- Holds the socket for a lid's wiring on a frame upright of a cleaning robot.
- Datum: the lower of two 4.5 mm holes in the upright's inner face. Counted inward, forward and up.
- Upright: the second hole is 28 mm above. Screws come from the outer side.
- Socket: centre 37 mm inward and 52 mm forward; flange underside 62 mm up. Its body is 36 × 16 mm, long side inward. Two M4 screws, 50 mm apart along the long side, enter from above. Leads come from below.
- Water tank: its side is 5 mm inward and its front 39 mm forward, up to 88 mm height.
- Tank's holding bracket: on the same face of the upright, from 42 mm up, 10 mm to each side of the holes.
- Shell: roof underside 67 mm up, with a round-ended 60 × 26 mm opening that the socket stands through, long side inward, centre 34 mm inward and 52 mm forward. Inside, the shell's front corner is rounded to 84 mm about a point 56 mm inward and 2 mm forward.
- Load: 60 N down when the plug is pushed in.
- Dry side of the machine, but near water. 2,000 a year.

The tank leaves only 5 mm beside the upright, yet the socket must sit in front of the tank. A thin wall that passes the tank's side and then turns inward does both, so I bend an angle from 2 mm steel and zinc it.

Sheet this thin holds no good thread, so four M4 clinch nuts are pressed in. On the wall they stand 2 mm proud: 4 mm in all, 1 mm short of the tank.

The seat starts 41 mm forward, 2 mm clear of the tank's front, and is 22 mm deep. A 33 × 13 mm window passes the leads. The wall's lower edge slants up toward the seat.

Pushing the plug in strains the seat most beside the window, where 9 mm of its width is left. Half the 60 N acts at the far screw, 41.5 mm away: 1.25 N m on 9 × 2² / 6 = 6 mm³, or 207 MPa without the socket's help. It would yield at about 68 N, so a plug stiffer than 60 N needs a check.

The model, in CadQuery:

```python
"""Loom bracket."""

import cadquery as cq

LID_SOCKET_AT = (-153, 170)
UPRIGHT_X = 190
UPRIGHT_Y = (-140, 118)
CLINCH = {4: (5.4, 7.9), 5: (6.4, 8.7)}  # self-clinching nuts: hole, body
SHEET = 2
UPRIGHT_HOLES = (212, 304, 328, 522, 470, 498)
LOOM_BRACKET, LOOM_SEAT = (106, 159, 181), (-120, 532)  # y: its rear, its seat's rear, its front; the seat's end and height
LID_SOCKET = (36, 16, 39)
LID_SOCKET_SCREWS = 50
SIDES = (-1, 1)


def pair(pitch, centre=(0, 0)):
    return [(centre[0] + side * pitch / 2, centre[1]) for side in SIDES]


LID_SOCKET_HOLES = pair(LID_SOCKET_SCREWS, LID_SOCKET_AT)


def make_loom_bracket():
    """It holds the lid's socket on the left front upright, so that the shell lifts off past it.

    It is drawn where it sits in the robot: x runs inward, y forward and z up, and the brief's datum lies at (-190, 118, 470).
    """
    (rear, seat, front), (end, top), (low, high) = LOOM_BRACKET, LOOM_SEAT, UPRIGHT_HOLES[4:]
    inner_bend = (-UPRIGHT_X + SHEET, (rear + front) / 2, top - SHEET)
    sheet = (
        cq.Workplane("XZ", origin=(0, front, 0))
        .polyline([
            (end, top),
            (-UPRIGHT_X, top),
            (-UPRIGHT_X, low - 9),
            (-UPRIGHT_X + SHEET, low - 9),
            (-UPRIGHT_X + SHEET, top - SHEET),
            (end, top - SHEET),
        ])
        .close()
        .extrude(front - rear)
        .edges(cq.selectors.NearestToPointSelector(inner_bend))
        .fillet(SHEET)
        .edges("<X and >Z")
        .fillet(2 * SHEET)
    )
    web = (
        cq.Workplane("YZ", origin=(end, 0, 0))
        .polyline([
            (rear, low - 9),
            (seat - 25, low - 9),
            (front, top - 24),
            (front, top + 1),
            (seat, top + 1),
            (seat, high + 9),
            (rear, high + 9),
        ])
        .close()
        .extrude(-UPRIGHT_X)
        .edges("|X and (not <Y) and (not >Z)")
        .fillet(10)
        .edges("|X and <Y")
        .fillet(4)
    )
    upright_holes = (
        cq.Workplane("YZ", origin=(-UPRIGHT_X, 0, 0))
        .pushPoints([(UPRIGHT_Y[1], low), (UPRIGHT_Y[1], high)])
        .circle(CLINCH[4][0] / 2)
        .extrude(SHEET)
    )
    socket_holes = (
        cq.Workplane("XY", origin=(0, 0, top))
        .pushPoints(LID_SOCKET_HOLES)
        .circle(CLINCH[4][0] / 2)
        .extrude(-SHEET)
    )
    socket_opening = (
        cq.Workplane("XY", origin=(*LID_SOCKET_AT, top))
        .rect(LID_SOCKET[0] - 3, LID_SOCKET[1] - 3)
        .extrude(-SHEET)
        .edges("|Z")
        .fillet(2)
    )
    return sheet.intersect(web).cut(upright_holes).cut(socket_holes).cut(socket_opening)


result = make_loom_bracket()
```
